- This plate closes a servo motor behind its rotor, carries the rear bearing and bears the holding brake.
- Datum: front joint face z = 0, rear positive; the rear joint face is at 7.5 mm.
- Housings on both sides are extrusions 86.4 mm square, with arms 56.4 mm wide between recessed corners. They have 81 mm bores, 5.5 deep, each sealed by a 1.5 mm O-ring.
- Bearing: 35 mm outside, 11 wide, front face at z = -9. It must slide, with a 1.5 mm wave washer behind it; 115 N radial.
- In front, the rotor ends at z = -11. A winding ring of 51.6 mm bore reaches z = -6, its wires z = -5.
- Brake: 74 mm diameter, back at z = 6.5, up to 7 N m. Three M4 screws on a 64 mm circle at 105, 225 and 345°, reaching 7.8 mm in.
- Passing through: a 15 mm shaft; M4 screws at (-23.8, 38.8) and its quarter turns; a 5.4 mm wire sleeve at (0, -32.5), to be gripped.
- M6 screws with 10 mm heads pass outside at (±35.4, ±35.4).
- 20,000 yearly.

Bosses, ribs and two spigots on a thin web suit die casting in A380. What must run true is turned: the bearing seat in one chucking with the front spigot, the brake seat with the rear one.

The web is 3 mm thick. The bearing boss, 42.5 mm across, reaches forward to z = -9.5 inside the winding ring, with over 4 mm of air round it and 1.5 mm to the rotor. Its seat is 35.02 mm, so the bearing can slide. The 24 mm centre bore clears the shaft and leaves a shoulder for the wave washer.

The brake lies 6 mm deep in a 74.04 mm seat. That leaves the rear spigot a 3.5 mm wall, 2.3 mm under the O-ring groove.

Three M4 threads need more than the web, so 9 mm bosses carry them 8 mm deep, ribbed to the bearing boss. The sleeve's hole is 5.3 mm, 0.1 tight. Recessed corners let the M6 heads pass.

The part in build123d (millimetres):

```python
"""Middle plate."""

from functools import cache
from math import cos, radians, sin, tan
from build123d import *

FRAME = 87
ARM = 57  # width between the corner recesses
RECESS_R = 8
CORNER_R = 0.8
PROUD = 0.3  # the castings stand over the extrusion
FLANGE_T = 10
HOUSING_L = 115
PLATE_T = 7.5
HOUSING_AT = FLANGE_T
PLATE_AT = HOUSING_AT + HOUSING_L
BODY_SCREW = (-23.8, 38.8)  # one of four, in a pinwheel
STOCK, DRAFT, INNER_DRAFT, CAST_R = 0.5, 1.5, 3, 0.5  # of the die castings
LEAD_IN = 0.5
EXTRUDED_BORE, SEAT_D, SEAT_DEPTH = 78.5, 81, 5.5
SPIGOT_L, SPIGOT_PLAY, SPIGOT_BORE = 5, 0.04, 75
RING_GROOVE_W = 2
RING_GROOVE_DEPTH = 1.15
RING_AT = 2.4
PITCH = {2: 0.4, 2.5: 0.45, 3: 0.5, 4: 0.7, 5: 0.8, 6: 1, 12: 1}
TAP_DRILL = {2: 1.6, 2.5: 2.05, 3: 2.5, 4: 3.3, 5: 4.2, 6: 5, 12: 11}
CLEAR = {2: 2.4, 2.5: 2.9, 3: 3.4, 4: 4.5}
MOUTH, DRILL_POINT = 0.4, 140
RIB_W = 3
PLATE_WEB, PLATE_BORE, PLATE_BOSS_D, PLATE_BOSS_L = (3.5, 6.5), 24, 9, 8
REAR_BEARING, REAR_BOSS_D, WAVE_H, FLOAT_PLAY = (15, 35, 11), 42.5, 1.5, 0.02  # 6202
REAR_BEARING_AT = PLATE_AT + PLATE_WEB[0] - WAVE_H - REAR_BEARING[2]
BRAKE_D = 74
BRAKE_PCD = 64
GUIDE_ANGLES = (105, 225, 345)
SLEEVE_R = 32.5
SLEEVE_SEAT = 5.3


def polar(radius, angle):
    return radius * cos(radians(angle)), radius * sin(radians(angle))


def pinwheel(x, y):
    return [(x, y), (-y, x), (-x, -y), (y, -x)]


def lean(height, angle=INNER_DRAFT):
    """What a diameter gains over a drafted wall."""
    return 2 * height * tan(radians(angle))


def half_section(contour):
    with BuildSketch(Plane.XZ) as section:
        Polygon(*[(d / 2, z) for d, z, *_ in contour], align=None)
        for d, z, *radius in contour:
            if radius:
                fillet(section.vertices().sort_by_distance((d / 2, z, 0))[0], radius[0])
    return section.sketch


def outside_of(contour):
    """What the lathe takes off outside a contour that starts at the free end."""
    beyond = contour[0][1] + (2 if contour[0][1] > contour[-1][1] else -2)
    return half_section([(contour[0][0], beyond), *contour, (2 * FRAME, contour[-1][1]), (2 * FRAME, beyond)])


def inside_of(contour):
    """What the lathe takes out of a bore whose contour starts at its mouth."""
    beyond = contour[0][1] + (2 if contour[0][1] > contour[-1][1] else -2)
    return half_section([(contour[0][0], beyond), *contour, (0, contour[-1][1]), (0, beyond)])


def band(inner, outer, z0, z1):
    return half_section([(inner, z0), (outer, z0), (outer, z1), (inner, z1)])


def cross_outline(width, arm, recess_r, z=0):
    """A square with its four corners recessed for the mounting screws."""
    with BuildSketch(Plane.XY.offset(z)) as cross:
        Rectangle(width, arm)
        Rectangle(arm, width)
        fillet(cross.vertices().sort_by_distance((0, 0, 0))[:4], recess_r)
        fillet(cross.vertices().sort_by_distance((0, 0, 0))[-8:], CORNER_R)
    return cross.sketch


def spigot(seat_d, bore, face, way):
    """Turned end, lead-in, spigot and joint face; way is +1 if it points to the rear."""
    d, end = seat_d - SPIGOT_PLAY, face + way * SPIGOT_L
    return [(bore, end), (d - 2 * LEAD_IN, end), (d, end - way * LEAD_IN), (d, face)]


def ring_groove(seat_d, face, way):
    """Root diameter and both flanks of a spigot's O-ring groove."""
    middle = face + way * RING_AT
    return seat_d - 2 * RING_GROOVE_DEPTH, middle - RING_GROOVE_W / 2, middle + RING_GROOVE_W / 2


def ring_groove_section(seat_d, face, way):
    root, z0, z1 = ring_groove(seat_d, face, way)
    return band(root, seat_d + 1, z0, z1)


def seat(d, face, way, depth=SEAT_DEPTH):
    """A bored seat with a shallow lead-in; way is +1 if it runs to the rear."""
    return [(d + 0.7, face), (d, face + way * 0.8), (d, face + way * depth)]


def drill_depth(size, thread_depth):
    return thread_depth + 1.6 * PITCH[size]


def point_length(d):
    return d / 2 / tan(radians(DRILL_POINT / 2))


@cache
def tapped_hole(size, depth, mouth=MOUTH):
    """A thread that runs down from the origin, with its countersink and drill point; in this plate the drill comes out through the boss."""
    core, floor = TAP_DRILL[size], drill_depth(size, depth)
    with BuildPart() as hole:
        revolve(half_section([(0, 0), (size + mouth, 0), (size, -mouth / 2), (size, -depth), (core, -depth),
                              (core, -floor), (0, -floor - point_length(core))]))
    return hole.part


def inside_corners(part):
    """The sharp hollow edges of a casting or moulding."""
    sides = {}
    for face in part.faces():
        for edge in face.edges():
            normal = face.normal_at(edge.position_at(0.5))
            sides.setdefault(edge, []).append((normal, normal.cross(edge.tangent_at(0.5))))
    return [edge for edge, faces in sides.items() if faces[0][1].dot(faces[-1][0]) > 0.4]


def ribs(angles, inner_r, outer_r, z, width=RIB_W):
    with BuildSketch(Plane.XY.offset(z)) as plan:
        for angle in angles:
            with Locations(polar((inner_r + outer_r) / 2, angle)):
                Rectangle(outer_r - inner_r, width, rotation=angle)
    return plan.sketch


BODY_SCREWS = pinwheel(*BODY_SCREW)
GUIDES = [polar(BRAKE_PCD / 2, angle) for angle in GUIDE_ANGLES]
SLEEVE_PLACE = (0, -SLEEVE_R)
REAR_SEAT_D, PLATE_NOSE = REAR_BEARING[1] + FLOAT_PLAY, REAR_BEARING_AT - LEAD_IN - PLATE_AT
PLATE_FRONT_SPIGOT = spigot(SEAT_D, SPIGOT_BORE - 2, 0, -1)
PLATE_REAR_SPIGOT = spigot(SEAT_D, BRAKE_D - 3, PLATE_T, 1)
PLATE_BEARING_SEAT = [(REAR_SEAT_D + 2 * LEAD_IN, PLATE_NOSE), (REAR_SEAT_D, PLATE_NOSE + LEAD_IN), (REAR_SEAT_D, PLATE_WEB[0]), (PLATE_BORE, PLATE_WEB[0])]
PLATE_BRAKE_SEAT = [*seat(BRAKE_D + SPIGOT_PLAY, PLATE_T + SPIGOT_L, -1, PLATE_T + SPIGOT_L - PLATE_WEB[1]), (PLATE_BORE, PLATE_WEB[1])]


@cache
def cast_middle_plate():
    """Closes the motor with its rear bearing before the brake goes on, and keeps the brake's dust from the winding."""
    parting, web_front, web_rear = PLATE_T + STOCK, PLATE_WEB[0], PLATE_WEB[1] + STOCK
    front, rear, boss_end = -SPIGOT_L - STOCK, PLATE_T + SPIGOT_L + STOCK, PLATE_WEB[1] - PLATE_BOSS_L
    with BuildPart() as plate:
        extrude(cross_outline(FRAME, ARM, RECESS_R - PROUD, parting), amount=-parting - STOCK, taper=DRAFT)
        Cylinder(EXTRUDED_BORE / 2, 4 * PLATE_T, mode=Mode.SUBTRACT)
        # Bearing boss, web and both spigots
        revolve(half_section([
            (PLATE_BORE, web_front - STOCK), (REAR_BEARING[1] - 1.5, web_front - STOCK), (REAR_BEARING[1] - 0.6, PLATE_NOSE), (REAR_BOSS_D, PLATE_NOSE),
            (REAR_BOSS_D + lean(web_front - PLATE_NOSE, 2), web_front, 0.8), (SPIGOT_BORE - lean(web_front - front), web_front, 0.8),
            (SPIGOT_BORE, front), (SEAT_D + 0.7, front), (SEAT_D + 1, -STOCK), (SEAT_D + 1, parting), (SEAT_D + 0.7, rear), (BRAKE_D - 0.6, rear),
            (BRAKE_D - 0.6 - lean(rear - web_rear), web_rear, 0.8), (PLATE_BORE + 0.5, web_rear)]))
        # Three bosses for the brake's screws, ribbed to the bearing boss and the rim
        extrude(ribs(GUIDE_ANGLES, REAR_BOSS_D / 2 - 1, BRAKE_PCD / 2, web_front + STOCK), amount=boss_end - web_front + 1, taper=2)
        with BuildSketch(Plane.XY.offset(web_front + STOCK)):
            with PolarLocations(BRAKE_PCD / 2 + 5, len(GUIDES), GUIDE_ANGLES[0]):
                SlotCenterToCenter(10, PLATE_BOSS_D)
            Circle(EXTRUDED_BORE / 2, mode=Mode.INTERSECT)
        extrude(amount=boss_end - web_front - STOCK, taper=INNER_DRAFT)
        fillet(inside_corners(plate.part), CAST_R)
    return plate.part


with BuildPart() as plate:
    add(cast_middle_plate())
    for cut in (outside_of(PLATE_FRONT_SPIGOT), outside_of(PLATE_REAR_SPIGOT), inside_of(PLATE_BEARING_SEAT), inside_of(PLATE_BRAKE_SEAT),
                ring_groove_section(SEAT_D, 0, -1), ring_groove_section(SEAT_D, PLATE_T, 1)):
        revolve(cut, mode=Mode.SUBTRACT)
    with Locations(*BODY_SCREWS):
        Hole(CLEAR[4] / 2)
    with Locations(SLEEVE_PLACE):
        Hole(SLEEVE_SEAT / 2)
    with Locations(*[(x, y, PLATE_WEB[1]) for x, y in GUIDES]):
        add(tapped_hole(4, PLATE_BOSS_L), mode=Mode.SUBTRACT)

result = plate.part
```
